A slotted light sensor tells the wafer pre-aligner where its slide stands. With a 200 mm wafer it is also the limit switch that keeps the rim off the housing, so its switching point must be right. Design the flag that travels with the carriage and blocks the light.

The carriage's flat underside has two M3 threads, 6 mm deep, one level with the spindle's axis and one 20 mm behind it. The sensor's slot is 5 mm wide, its middle 8 mm to the right of the threads. Its fork is 13 mm wide, with its top 5 mm and the slot's floor 14 mm below the carriage.

With the slide at 0 the beam lies 5 mm in front of the spindle's axis. It must be dark from -20 to +1 mm and clear from there back to +51. Allow 2 mm of adjustment either way, made from below. No load; 300 a year.

Only one edge of this part does any work: the blade's front edge, 6 mm in front of the spindle's axis. At +1 it leaves the beam. Both screw holes are slots 3.4 mm wide that let the flag shift 2 mm either way, so the switching point is set on the finished slide.

It is an angle of 1 mm 304, laser-cut, bent, tumbled and passivated. Thin sheet is needed above the sensor, where there are only 5 mm: 1 mm of foot, a 0.5 mm washer and a 2 mm hexagon head leave 1.5 mm.

The blade reaches 10 mm below the carriage. That puts it 5 mm into the slot and 4 mm off its floor, with 2 mm of air on each side.

It is 32 mm long. At -20 the beam lies 15 mm behind the axis, and the blade reaches 26 mm back, so it stays dark at any setting.

The model, in FreeCAD:

```python
"""Home flag. Its front edge switches the home sensor. Origin over its blade, on the carriage's underside."""

import math
import FreeCAD as App
import Part
from FreeCAD import Vector

CLEAR = {2: 2.4, 2.5: 2.9, 3: 3.4, 4: 4.5, 5: 5.5, 6: 6.6}
FLAG_T, FLAG_FOOT, FLAG_BLADE, FLAG_Y, FLAG_SCREWS = 1, 12.5, 10, (-6, 26), [(-8, y) for y in (0, 20)]
FLAG_ADJUST = 2


def folded(foot, blade, t, y):
    """The section of a sheet with a foot and a blade, at y; its bend has an inside radius of t."""
    cx, cz = -1.5 * t, -2 * t  # the bend's centre

    def bend(radius, degrees):
        a = math.radians(degrees)
        return Vector(cx + radius * math.cos(a), y, cz + radius * math.sin(a))

    outer = [bend(2 * t, a) for a in (90, 45, 0)]
    inner = [bend(t, a) for a in (0, 45, 90)]
    foot_top, foot_bottom = Vector(-foot, y, 0), Vector(-foot, y, -t)
    blade_front, blade_back = Vector(t / 2, y, -blade), Vector(-t / 2, y, -blade)
    return Part.Face(Part.Wire([
        Part.makeLine(foot_top, outer[0]),
        Part.Arc(*outer).toShape(),
        Part.makeLine(outer[2], blade_front),
        Part.makeLine(blade_front, blade_back),
        Part.makeLine(blade_back, inner[0]),
        Part.Arc(*inner).toShape(),
        Part.makeLine(inner[2], foot_bottom),
        Part.makeLine(foot_bottom, foot_top),
    ]))


def slot(x, y):
    """A screw's slot through the foot, along y."""
    r = CLEAR[3] / 2
    low, high = y - FLAG_ADJUST, y + FLAG_ADJUST
    a, b = Vector(x + r, low, 0), Vector(x + r, high, 0)
    c, d = Vector(x - r, high, 0), Vector(x - r, low, 0)
    section = Part.Face(Part.Wire([
        Part.makeLine(a, b),
        Part.Arc(b, Vector(x, high + r, 0), c).toShape(),
        Part.makeLine(c, d),
        Part.Arc(d, Vector(x, low - r, 0), a).toShape(),
    ]))
    return section.extrude(Vector(0, 0, -FLAG_T))


flag = folded(FLAG_FOOT, FLAG_BLADE, FLAG_T, FLAG_Y[0]).extrude(Vector(0, FLAG_Y[1] - FLAG_Y[0], 0))
for x, y in FLAG_SCREWS:
    flag = flag.cut(slot(x, y))

result = flag
Part.show(result)
```
